The front part of a rack server's lid is fixed, ties the case together and lets room air in near the front. Measure from the centreline, the front edge and the lid's top face. The side walls are 433 mm apart inside and 435 mm outside, with 3.1 mm holes 7.5 mm down at 52, 96 and 140 mm back; rack ears cover their outsides as far as 41 mm. The walls rise to lid level as far back as 41 mm and end 2 mm below it behind that. Three bars support the plate 1 mm below lid level, at x = -133, 7.5 and 115, with 3.1 mm holes 28, 50, 88, 113 and 138 mm back. Behind it a 1 mm sliding cover lies level with it and starts at 151.6 mm. The cover's two catches, at x = ±164, have barbs 9 mm wide and 0.95 mm high whose rear faces stand at 160.5 mm; they hold its 18 N weight when the case is carried on end. Two labels, 42 x 16 mm, must be protected from rubbing. 20,000 are needed a year.

I fold the plate from 1 mm galvanised steel in a progressive die, which pierces, forms and bends it in one pass.

Its rear edge steps down by one thickness to a ledge that runs to 163.5 mm. The cover lies on that ledge, level with the plate. Two windows, 12 x 6 mm, take the barbs, and 2.5 mm of ledge remains behind each to hold them.

The 46 air slots, 4 x 12 mm, open about 2000 mm². They are split into groups of 9, 15, 11 and 11 so that solid sheet remains over the three bars for rivets. Six pegs, 3 mm across and 0.5 high, are pushed down from the sheet and drop into the bars' spare holes, so the plate locates itself before riveting.

Side skirts start at 42 mm, just behind the ears, and lie outside the walls. The plate has 0.2 mm of play a side on the case: a front 433 mm wide would jam between walls 433 mm apart, and so would skirts 435 mm apart over walls that measure 435 mm. The plate is therefore 432.6 mm wide ahead of the skirts, and the skirts are 435.4 mm apart inside; the rivets draw them to the walls. All rivet holes are countersunk to keep the lid flat. The labels sit in recesses 0.4 mm deep. On a floor of 42 x 16 mm with 2 mm corner radii, a label would have no play and square corners would ride up onto the lid and rub. The floor of each recess is therefore 44 x 18 mm, which leaves 1 mm a side and 0.6 mm at the corners.

CAD program (FreeCAD, mm):

```python
"""Top plate. z = 0 is the case's underside, 43.5 mm below the lid's top face."""

import FreeCAD as App
import Part
from FreeCAD import Vector
from math import atan2, radians, tan

T = 1  # body sheet, and its inside bend radius
PLAY = 0.2  # a side, on the case's walls
WIDTH = 437 + 2 * PLAY
HEIGHT = 43.5
OUTER = WIDTH / 2 - T
INNER = OUTER - T - 2 * PLAY  # the front goes between the walls, the skirts outside them
UNDER = HEIGHT - T
SIDES = (-1, 1)
SEAM_Y, LEDGE_Y, SKIRT, SKIRT_Z = 151.6, 163.5, 12, 36
VENT_GROUPS = ((-211.5, 9), (-119, 15), (22, 11), (127.5, 11))  # first slot, count
VENT_PITCH, VENT_Y = 8, 27.5
LABEL, LABEL_PLAY, LABEL_SINK = (42, 16), 1, 0.4  # the play a side clears a label's square corners
SLIM_X = (-133, 7.5, 115)
SLIM_RIVET_Y = (28, 88, 138)
SLIM_PEG_Y = (50, 113)
RIVET_D = 3.1
RIVET_HEAD = 5.1
PEG_D = 3
PEG_H = 0.5
CATCH_X = 164
CATCH_BARB_Y = 161
EAR_END_Y = 41

TOP_RIVETS = [(x, y) for x in SLIM_X for y in SLIM_RIVET_Y]
TOP_PEGS = [(x, y) for x in SLIM_X for y in SLIM_PEG_Y]

start, end = EAR_END_Y + 1, SEAM_Y - 4


def edge_at(solid, x, y, z):
    """The edge whose middle is nearest to the point."""
    point = Vector(x, y, z)
    return min(solid.Edges, key=lambda e: e.CenterOfMass.distanceToPoint(point))


def rounded_box(length, width, height, radius):
    """Box on z = 0, centred in x and y, with rounded upright edges."""
    box = Part.makeBox(length, width, height, Vector(-length / 2, -width / 2, 0))
    return box.makeFillet(radius, [e for e in box.Edges if e.BoundBox.ZLength > height / 2])


def rivet_hole(point, direction):
    """Countersunk hole from the point into the sheet."""
    head = RIVET_HEAD / 2
    hole = Part.makeCylinder(RIVET_D / 2, 2 * T, point, direction)
    return hole.fuse(Part.makeCone(head, 0, head / tan(radians(120 / 2)), point, direction))


# sheet with a step down to the ledge
step_start, step_end = SEAM_Y - 3.1, SEAM_Y - 0.7
miter = T / 2 * tan(atan2(T, step_end - step_start) / 2)
upper = [(step_start + miter, HEIGHT), (step_end + miter, HEIGHT - T)]
lower = [(step_start - miter, UNDER), (step_end - miter, UNDER - T)]

profile = [
    (0, HEIGHT), *upper, (LEDGE_Y, HEIGHT - T), (LEDGE_Y, UNDER - T), *lower[::-1], (0, UNDER)
]
outline = Part.makePolygon([Vector(-INNER, y, z) for y, z in profile + profile[:1]])
plate = Part.Face(outline).extrude(Vector(2 * INNER, 0, 0))
plate = plate.makeFillet(2 * T, [edge_at(plate, 0, *upper[0]), edge_at(plate, 0, *lower[1])])
plate = plate.makeFillet(T, [edge_at(plate, 0, *lower[0]), edge_at(plate, 0, *upper[1])])


# side skirts
def skirt_block(width, height, radius):
    bottom = HEIGHT - SKIRT
    box = Part.makeBox(width, end - start, height, Vector(-width / 2, start, bottom))
    edges = [edge_at(box, s * width / 2, (start + end) / 2, bottom + height) for s in SIDES]
    return box.makeFillet(radius, edges)


inside = skirt_block(2 * OUTER, SKIRT - T, T)
skirts = skirt_block(WIDTH, SKIRT, 2 * T).cut(inside)
plate = plate.fuse(skirts).removeSplitter()

# vents
slot = Part.Wire([
    Part.LineSegment(Vector(-2, -4, 0), Vector(-2, 4, 0)).toShape(),
    Part.Arc(Vector(-2, 4, 0), Vector(0, 6, 0), Vector(2, 4, 0)).toShape(),
    Part.LineSegment(Vector(2, 4, 0), Vector(2, -4, 0)).toShape(),
    Part.Arc(Vector(2, -4, 0), Vector(0, -6, 0), Vector(-2, -4, 0)).toShape(),
])
vent = Part.Face(slot).extrude(Vector(0, 0, -3 * T))
vents = [
    vent.translated(Vector(x + k * VENT_PITCH, VENT_Y, HEIGHT))
    for x, count in VENT_GROUPS
    for k in range(count)
]
# windows for the cover's catches
window = rounded_box(12, 6, 3 * T, 0.5)
windows = [
    window.translated(Vector(s * CATCH_X, CATCH_BARB_Y - 3, HEIGHT - 3 * T)) for s in SIDES
]
plate = plate.cut(vents).cut(windows)

# countersunk rivet holes
holes = [rivet_hole(Vector(x, y, HEIGHT), Vector(0, 0, -1)) for x, y in TOP_RIVETS]
for s in SIDES:
    for y in (52, 96, 140):
        holes.append(rivet_hole(Vector(s * WIDTH / 2, y, SKIRT_Z), Vector(-s, 0, 0)))
plate = plate.cut(holes)

# sunk label fields, on walls of 45 degrees
mound = rounded_box(
    LABEL[0] + 2 * (LABEL_PLAY + LABEL_SINK),
    LABEL[1] + 2 * (LABEL_PLAY + LABEL_SINK),
    T,
    2 + LABEL_SINK,
)
mound = mound.makeChamfer(LABEL_SINK, [e for e in mound.Edges if e.CenterOfMass.z < 0.01])
for s in SIDES:
    plate = plate.fuse(mound.translated(Vector(s * 172, 63, UNDER - LABEL_SINK)))
    plate = plate.cut(mound.translated(Vector(s * 172, 63, HEIGHT - LABEL_SINK)))

# pegs, pressed out of the sheet
pegs = [Part.makeCylinder(PEG_D / 2, PEG_H, Vector(x, y, UNDER - PEG_H)) for x, y in TOP_PEGS]
plate = plate.fuse(pegs).cut([peg.translated(Vector(0, 0, T)) for peg in pegs])

result = plate.removeSplitter()
Part.show(result)
```
